Two ferrite arc magnets, 20 mm long, stand in a motor can of 25.9 mm bore and must be pushed apart on one side, so that their far edges rest against fixed stops while the glue sets and afterwards. The facing edges are parallel, 8.8 mm apart, and reach from about 8.3 to 12.2 mm from the motor's axis; an 18 mm rotor turns inside. The part goes in along the axis from the open rear end, sees motor heat and vibration, and is needed 500,000 times a year.

The gap is long and narrow, and the push has to be spread along both magnets. A hairpin of 0.8 mm spring wire pushes on both with one bend and no waste, though it spreads the push only in part.

Its two legs are straight for 11 mm and lie along the magnets' edges. As the spring is opened at its bend, they press mostly near their tips, so the cut ends must be tumbled free of burrs, which could chip the brittle ferrite. The legs are joined by a half circle of 4.02 mm radius. The rounded end goes in first and guides the spring between the magnets.

It is drawn 8.84 mm wide over the legs, a shade more than the gap, which holds it to 8.8 mm. It is bent further open than that, so it keeps pressing; the force is to be tested. The wire's centre lies 10.6 mm from the axis, near the middle of the magnets' edges and at least 1.2 mm clear of the rotor.

The part in CadQuery (millimetres):

```python
"""Magnet spring, drawn as squeezed in place; free, its legs stand wider. Wedges the two magnets against the fixed stops in the opposite gap.
The origin is the centre of the half circle, 10.6 from the motor's axis; z runs along that axis, toward the can's front end."""

import cadquery as cq

PRESS = 0.04
MAGNET_GAP = 8.8
SPRING_WIRE = 0.8
SPRING_LEG = 11
SPRING_BEND = (MAGNET_GAP - SPRING_WIRE + PRESS) / 2

path = (
    cq.Workplane("YZ")
    .moveTo(-SPRING_BEND, -SPRING_LEG)
    .lineTo(-SPRING_BEND, 0)
    .threePointArc((0, SPRING_BEND), (SPRING_BEND, 0))
    .lineTo(SPRING_BEND, -SPRING_LEG)
)

spring = (
    cq.Workplane("XY", origin=(0, 0, -SPRING_LEG))
    .center(0, -SPRING_BEND)
    .circle(SPRING_WIRE / 2)
    .sweep(path)
)

result = spring
```
